- Release button on the front of a server drive carrier. It also glows as a "do not remove" sign, lit from behind.
- Datum: centre of its window, at the bezel's face.
- Window: 9.4 wide, 10.4 high and 5.8 mm deep, tapering by 0.1 toward the front. Behind it the room is 12.7 high.
- It pushes a round bar of the latch, 12.2 long and upright, which touches it 7 mm behind the face and 1 mm right of centre.
- The latch frees after 1.2 mm and stops at 1.8. Its spring pushes the button forward at all times.
- Finger force up to 10 N. It must not fall out of the front.
- UL 94 V-0; 200,000 a year.

Light has to pass through, so the button is moulded in translucent PC V-0. It is 9 × 10, which leaves 0.2 of play all round in the window. It stands 1 proud, so a fingertip finds it and can press it to 0.8 below the face.

A flange 1.2 thick and 12.2 high stops behind the window's top and bottom edges, against the push of the latch. It also gives the latch's bar a land above and below the hollow.

The hollow opens to the rear, keeps the walls at 1.2 and lets the lamp reach the front, which is 1.3 thick inside its shallow recess. Half a degree of draft runs toward the front. The mould parts at the flange, where the gate's mark is hidden.

CAD program (FreeCAD, mm):

```python
"""Button."""

import math

import FreeCAD as App
import Part
from FreeCAD import Vector

wall = 1.2
draft = 0.5
button_w = 9
button_h = 10
button_proud = 1
sleeve_y = 5.8
button_back = 7
catch_z = 6.1


def rounded(width, height, radius, y):
    """A centred rectangle with rounded corners."""
    x, z = width / 2, height / 2
    r = radius
    m = r * (1 - math.sqrt(0.5))
    curves = [
        Part.LineSegment(Vector(r - x, y, -z), Vector(x - r, y, -z)),
        Part.Arc(Vector(x - r, y, -z), Vector(x - m, y, m - z), Vector(x, y, r - z)),
        Part.LineSegment(Vector(x, y, r - z), Vector(x, y, z - r)),
        Part.Arc(Vector(x, y, z - r), Vector(x - m, y, z - m), Vector(x - r, y, z)),
        Part.LineSegment(Vector(x - r, y, z), Vector(r - x, y, z)),
        Part.Arc(Vector(r - x, y, z), Vector(m - x, y, z - m), Vector(-x, y, z - r)),
        Part.LineSegment(Vector(-x, y, z - r), Vector(-x, y, r - z)),
        Part.Arc(Vector(-x, y, r - z), Vector(m - x, y, m - z), Vector(r - x, y, -z)),
    ]
    return Part.Wire([c.toShape() for c in curves])


def tapered(width, height, radius, y_start, y_end, angle):
    """A rounded block that narrows by angle on every side from y_start to y_end."""
    inset = abs(y_end - y_start) * math.tan(math.radians(angle))
    start = rounded(width, height, radius, y_start)
    end = rounded(width - 2 * inset, height - 2 * inset, radius - inset, y_end)
    return Part.makeLoft([start, end], True, True)


button = tapered(button_w, button_h, 0.5, sleeve_y, -button_proud, draft)
front_face = min(button.Faces, key=lambda f: f.CenterOfMass.y)
button = button.makeChamfer(0.2, front_face.Edges)
recess = tapered(
    button_w - 1.8, button_h - 1.8, 0.4, -button_proud, 0.2 - button_proud, 45
)
button = button.cut(recess)

# Flange and hollow
flange = Part.Face(rounded(button_w, 2 * catch_z, 0.5, button_back)).extrude(
    Vector(0, sleeve_y - button_back, 0)
)
hollow = tapered(
    button_w - 2 * wall,
    button_h - 2 * wall,
    0.4,
    button_back,
    1.5 - button_proud,
    draft,
)

result = button.fuse(flange).cut(hollow)
Part.show(result)
```
